About 4.5 kg of electrics hang upright on this piece inside a cabinet, and it must join their metal feet electrically. A fitter reaches only its front. All positions are in mm from its middle, across then up. M5 screws hold it to two uprights at (±385, ±120). M4 screws hold two wiring ducts at (-310, -10 and 310, ±120), a DIN rail at (-80, 95 and 270, 0), two drives at (-320 and -260, ±65), a filter at (293 and 347, 0) and an earth bar at (±85, -155). A circuit board stands on M3 standoffs at (-215 and -105, ±40). Side sheets stand 800 mm apart, and rails leave 489 mm of height. The yearly need is 20.

Everything must screw on from the front, so the threads have to stay in the plate. It therefore has 17 holes of 5.4 mm for M4 clinch nuts and four of 4.2 mm for clinched M3 standoffs, and no loose nut has to be held behind it.

The material is 5052 aluminium sheet, 3.04 mm thick. It is left bare, because paint or anodising would insulate the feet that it has to join. Aluminium can stay bare in a dry cabinet without rusting.

The outline is 796 × 330 mm. That leaves 2 mm to each side sheet and 10 mm of metal outside the M5 holes, and the earth bar's screws lie 10 mm above the lower edge. The outline is laser-cut, and the clinch holes are drilled with a jig. There are no folds, so the plate lies flat on both uprights.

CAD program (build123d, mm):

```python
"""Backplate."""

from build123d import *

CLEAR = {3: 3.4, 4: 4.5, 5: 5.5, 6: 6.6, 8: 9}


def grid(across, along, x=0, y=0):
    """The four corners of a rectangle about x, y."""
    return [(x + i * across / 2, y + j * along / 2) for i in (-1, 1) for j in (-1, 1)]


def shifted(spots, by):
    return [(x + by[0], y + by[1]) for x, y in spots]


PROFILE = 30
FRAME_W = 800
LEG_X = (FRAME_W - PROFILE) / 2
BACK_W = 796
BACK_H = 330
BACK_T = 3.04
CLINCH_HOLE = 5.4
STANDOFF_HOLE = 4.2
BACK_HOLES = grid(2 * LEG_X, 240)
DUCT_Y = 120
DUCT_SCREWS = (-310, -10, 310)
DIN_X = 95
DIN_SCREWS = (-175, 0, 175)
DRIVE_X = (-320, -260)
DRIVE_HOLES = [(0, -65), (0, 65)]
FILTER_X = 320
FILTER_HOLES = [(-27, 0), (27, 0)]
BOARD_X = -160
BOARD_W = 120
BOARD_H = 90
BOARD_HOLES = grid(BOARD_W - 10, BOARD_H - 10)
EARTH_Y = -155
EARTH_SCREWS = (-85, 85)
SINKING = (Align.CENTER, Align.CENTER, Align.MAX)
UP = (0, 0, 1)
RIGHT = (1, 0, 0)
REAR = (0, 1, 0)


def at(x, y, z, out=UP, along=None):
    """A place whose z points out and whose x points along."""
    return Plane((x, y, z), x_dir=along or (REAR if out[0] else RIGHT), z_dir=out).location


def on(z, spots, out=UP):
    return [at(x, y, z, out) for x, y in spots]


BACK_M4 = ([(x, y) for x in DUCT_SCREWS for y in (-DUCT_Y, DUCT_Y)] + [(DIN_X + x, 0) for x in DIN_SCREWS] + [(x, EARTH_Y) for x in EARTH_SCREWS]
           + [spot for x in DRIVE_X for spot in shifted(DRIVE_HOLES, (x, 0))] + shifted(FILTER_HOLES, (FILTER_X, 0)))
BACK_M3 = shifted(BOARD_HOLES, (BOARD_X, 0))


def drilled(places, d, deep):
    with Locations(*places):
        Cylinder(d / 2, deep, align=SINKING, mode=Mode.SUBTRACT)


with BuildPart() as plate:
    with BuildSketch():
        RectangleRounded(BACK_W, BACK_H, 3)
    extrude(amount=-BACK_T)
    drilled(on(0, BACK_HOLES), CLEAR[5], BACK_T)
    drilled(on(0, BACK_M4), CLINCH_HOLE, BACK_T)
    drilled(on(0, BACK_M3), STANDOFF_HOLE, BACK_T)

result = plate.part
```
